When a conveyor belt is slackened, a screw has to draw its bearing housing back. This part sits on the screw's tip, inside a window in the housing, and does the drawing. Lengths run from the window's inner wall towards the screw.

- Window: 19 mm long at the screw's axis, 49 mm wide, open at the front and back. Its cast walls fall away by 1.5° from the middle towards both.
- Its outer wall, at 19 mm, has a 29 mm hole for the screw; this part bears on the wall round it.
- Screw tip: 19.9 mm in diameter, with a 6 mm cross hole at 9.5 mm and a shoulder at 18 mm.
- It turns with the screw and must clear the window all round.
- It is set in the window first and the screw is run in through it; it must come off again with hand tools.
- Load: allow 1 kN; the belt normally helps.
- Greased, outdoors; 3,000 a year.

The job is a ring that spans a 29 mm hole yet turns inside a 49 mm window. Hexagon bar of 36 mm does both: its corners sweep 41.6 mm. Its end face is flat out to 35 mm, so it overlaps the wall by 3 mm all round the hole. The cast wall falls away from its middle, so at first only two lines 3 mm long touch. At S235's yield point of 235 N/mm², 1 kN needs 1000 / 235 = 4.3 mm², a strip 0.7 mm wide on each line. The faces bed in by about 0.01 mm to give that, which does no harm. S235, turned and zinc plated, is enough.

At 15 mm long, and centred on the cross hole, it has 2 mm free at each end of the window and stays 1 mm off the screw's shoulder. The pin alone therefore places it, and the holes can be lined up.

The 6 mm pin hole runs from flat to flat, so the drill starts square. One side is countersunk to 7 mm to lead in a spring pin, which can be driven out again.

CAD program (OpenSCAD, mm):

```openscad
// Collar. Its inner end is at z = 0, 2 mm from the window's inner wall; z runs towards the screw.

$fn = 96;

TIP_D = 20;
NUT_AF = 36;
COLLAR_T = 15;
NUT_BEVEL = 30;
NUT_LAND = 35;
NUT_OVER = 43;
PIN_D = 6;
PIN_SINK = 7;
EDGE = 1;
eps = 0.01;

// A slice of hexagon bar, bored, with bevelled corners and countersunk to mouth; two flats face along y.
module hexagon(thick, bore, mouth) {
    slope = tan(NUT_BEVEL);
    sink = (mouth - bore) / 2 * slope;
    drop = (NUT_OVER - NUT_LAND) / 2 * slope;
    intersection() {
        linear_extrude(thick)
            circle(r = NUT_AF / 2 / cos(30), $fn = 6);
        rotate_extrude()
            polygon([
                [bore / 2, sink], [mouth / 2, 0], [NUT_LAND / 2, 0], [NUT_OVER / 2, drop],
                [NUT_OVER / 2, thick - drop], [NUT_LAND / 2, thick], [mouth / 2, thick], [bore / 2, thick - sink]
            ]);
    }
}

// A through hole down along -z with a 90 degree countersink at z = 0.
module pin_hole() {
    translate([0, 0, -NUT_AF - eps])
        cylinder(d = PIN_D, h = NUT_AF + 2 * eps);
    translate([0, 0, -PIN_SINK / 2])
        cylinder(r1 = 0, r2 = PIN_SINK / 2 + eps, h = PIN_SINK / 2 + eps);
}

difference() {
    hexagon(COLLAR_T, TIP_D, TIP_D + 2 * EDGE);
    translate([0, -NUT_AF / 2, COLLAR_T / 2])
        rotate([90, 0, 0])
            pin_hole();
}
```
